Design one of four tabs that hold a 5 kg sheet-metal belt guard to a conveyor's frame. It stays on the guard and is unbolted from the frame whenever the guard comes off. The datum is the axis of an M6 threaded hole where it leaves a flat mounting face on the frame. This face is only the end of a welded-on nut, 10 mm across flats. The guard's top strip, 1.5 mm thick, lies parallel to this axis, with its outer surface 19.75 mm below it. The strip begins 43.8 mm out from the mounting face and ends at 107.3 mm. The bolt's head is 10 mm across flats and needs a spanner. Assume that this tab may briefly carry the whole guard, whose weight acts about 95 mm out from the mounting face. It works outdoors, with vibration from the drive. 300 a year.

One flat leg must face the frame and another must lie on the strip, so a single-bend angle is enough. I laser-cut it from 4 mm S355, 25 mm wide, and fold it once.

The long leg measures 98.8 mm from the mounting face. It bridges the 43.8 mm gap and laps the strip by 55 mm, which gives long weld seams on thin sheet. The short leg is 31 mm high. Its hole sits 19.75 mm up, where the bolt head clears the 4 mm inside bend radius. The hole is 7 mm, so the M6 bolt has 1 mm to make up for welding errors.

With the whole guard on it, 49 N at 91 mm from the bend gives 49 × 91 / 67 mm³ = 67 MPa. The short leg is weakest across the hole, where 18 mm of its width is left: 49 × 93 / 48 mm³ = 95 MPa. S355 yields at 355 MPa, which leaves a wide margin for vibration.

The model, in build123d:

```python
"""Right chord tab.

x = 0 is the mounting face and z = 0 the outer surface of the guard's strip; the brief's datum lies 19.75 above the origin.
"""

import math
from build123d import *

BOOM_L = 10000
CHORD_H, CHORD_W, CHORD_T = 80, 40, 4  # even flanges without root radii
CHORD_IN = 322  # back of the web
CHORD_OUT = CHORD_IN + CHORD_W
SIDE_X = CHORD_IN + CHORD_W / 2
RAIL_D = 48
RAIL_OUT = SIDE_X + RAIL_D / 2
POST_PITCH = 1100
POST_YS = [POST_PITCH * k for k in range(1, 5)] + [BOOM_L - POST_PITCH * k for k in range(4, 0, -1)]
HANGER_YS = (1465, 1890)
RIGHT_GUARD = ((882, 108), 172, (66, 154, 171, 232), (1728, -215), (1803, -122))
LEFT_GUARD = ((206, 150), 186, (108, 154, 268), (965, 72), (965, 172))
GUARD_X = 375  # their open edges
TAB_W, TAB_T, TAB_LAP, TAB_EAR, TAB_HOLE = 25, 4, 55, 11, 7
STAND_T = 10
STAND_HOLE_Z = 68
RAIL_LUG_T = 8
METRIC = {4: (7, 2.8, 3.2, 4.3, 9, 0.8, 4.5), 5: (8, 3.5, 4.7, 5.3, 10, 1, 5.5), 6: (10, 4, 5.2, 6.4, 12, 1.6, 6.6), 8: (13, 5.3, 6.8, 8.4, 16, 1.6, 9),
          10: (16, 6.4, 8.4, 10.5, 20, 2, 11), 12: (18, 7.5, 10.8, 13, 24, 2.5, 13.5), 16: (24, 10, 14.8, 17, 30, 3, 17.5), 20: (30, 12.5, 18, 21, 37, 3, 22)}
NUT_H = {d: row[2] for d, row in METRIC.items()}
ON = (Align.CENTER, Align.CENTER, Align.MIN)


def sin(angle):
    return math.sin(math.radians(angle))


def cos(angle):
    return math.cos(math.radians(angle))


def heading(start, end):
    return math.degrees(math.atan2(end[1] - start[1], end[0] - start[0]))


def polar(centre, radius, angle):
    return (centre[0] + radius * cos(angle), centre[1] + radius * sin(angle))


def guard_corners(guard):
    """Lower end of the nose, lower and upper corner of the small end, upper end of the nose."""
    centre, radius, (first, *_, last), lower, upper = guard
    return [polar(centre, radius, last), lower, upper, polar(centre, radius, first)]


def tab_on(guard, side, upper, wall_x, y, z):
    """A tab that lies on a guard's upper or lower strip and is bolted to the frame at wall_x, y, z."""
    corners = guard_corners(guard)
    start, end = (corners[3], corners[2]) if upper else (corners[1], corners[0])
    slope = heading(start, end)
    rise = (z - start[1]) * cos(slope) - (y - start[0]) * sin(slope)
    reach = GUARD_X + TAB_LAP - wall_x
    return {"side": side, "wall": wall_x, "hole": (y, z), "upper": upper, "slope": slope, "rise": rise, "reach": reach}


NUT_TABS = {"Post tab": tab_on(RIGHT_GUARD, 1, True, CHORD_OUT + NUT_H[6], POST_YS[0], 248),
            "Right chord tab": tab_on(RIGHT_GUARD, 1, True, CHORD_IN + CHORD_T + NUT_H[6], 1455, 58),
            "Left chord tab": tab_on(LEFT_GUARD, -1, False, CHORD_IN + CHORD_T + NUT_H[6], 775, 24)}
STAND_TABS = {"Right nose tab": tab_on(RIGHT_GUARD, 1, False, CHORD_OUT, 885, -STAND_HOLE_Z),
              "Hanger tab": tab_on(RIGHT_GUARD, 1, False, CHORD_OUT + STAND_T, HANGER_YS[0] + STAND_HOLE_Z - CHORD_H / 2, -188),
              "Left nose tab": tab_on(LEFT_GUARD, -1, False, CHORD_OUT, 290, -STAND_HOLE_Z)}
TABS = NUT_TABS | STAND_TABS | {"Rail tab": tab_on(LEFT_GUARD, -1, True, RAIL_OUT + RAIL_LUG_T, 375, 305)}
name = "Right chord tab"

rise, reach = TABS[name]["rise"], TABS[name]["reach"]
with BuildPart() as tab:
    with BuildSketch(Plane.XZ) as section:
        Rectangle(reach, TAB_T, align=Align.MIN)
        Rectangle(TAB_T, round(rise) + TAB_EAR, align=Align.MIN)
        fillet(section.vertices().sort_by_distance((TAB_T, TAB_T, 0))[0], TAB_T)
        fillet(section.vertices().sort_by_distance((0, 0, 0))[0], 2 * TAB_T)
    extrude(amount=TAB_W / 2, both=True)
    with Locations(Pos(0, 0, rise) * Rot(0, 90, 0)):
        Cylinder(TAB_HOLE / 2, TAB_T, align=ON, mode=Mode.SUBTRACT)

result = tab.part
```
